Two flat-wound battery cores, each 168 mm long, 32 mm thick, 190 mm tall and 2 kg in weight, are shut against each other like a book and joined only by their tabs at the top, so their feet need binding until a sleeve and a can enclose them. One part does this at each of two places, 36 mm either side of the middle of the length, which makes 4,000,000 a year; each must hold 10 N, half a core's weight, if one core falls away from the other, and then stay in carbonate electrolyte at 0 to 45 °C while the pair grows 4 to 5 mm across. The sleeve that follows is 66 mm wide inside, and electrolyte rises through 4 mm holes in its floor, 24 and 48 mm from the middle, which must stay open.

The binding has to pass under both cores and take almost no room, so it is a strip of adhesive polyester film, die-cut and folded into a U. The bridge is 64 mm long, the thickness of the pair, and a 40 mm leg sticks to each outer face.

The sleeve's holes set the width. Between those at 24 and 48 mm there is 20 mm free, and a 19 mm strip leaves 0.5 mm on each side.

At 0.05 mm thick, the two legs add only 0.1 mm across the cores. The film carries 10 / (19 x 0.05) = 10.5 MPa, which is little for polyester, and the adhesive on one leg 10 / (19 x 40) = 0.013 MPa.

When the cores grow by 5 mm, the bridge has to stretch by 5 / 64 = 8% or the legs have to creep. By then the can holds the cores, so either will do; this is to be tested.

The part in build123d (millimetres):

```python
"""Core tape. Binds both cores across their foot."""

from build123d import *

CORE_T = 32
CREASE_R = 0.1  # of sleeve and tapes under the cores
TAPE_T = 0.05
TAPE_W = 19
TAPE_LEG = 40

with BuildPart() as tape:
    with BuildSketch(Plane.YZ):
        with Locations((0, TAPE_LEG)):
            RectangleRounded(2 * (CORE_T + TAPE_T), 2 * (TAPE_LEG + TAPE_T), CREASE_R + TAPE_T)
            RectangleRounded(2 * CORE_T, 2 * TAPE_LEG, CREASE_R, mode=Mode.SUBTRACT)
    extrude(amount=TAPE_W / 2, both=True)
    split(bisect_by=Plane.XY.offset(TAPE_LEG), keep=Keep.BOTTOM)

result = tape.part
```
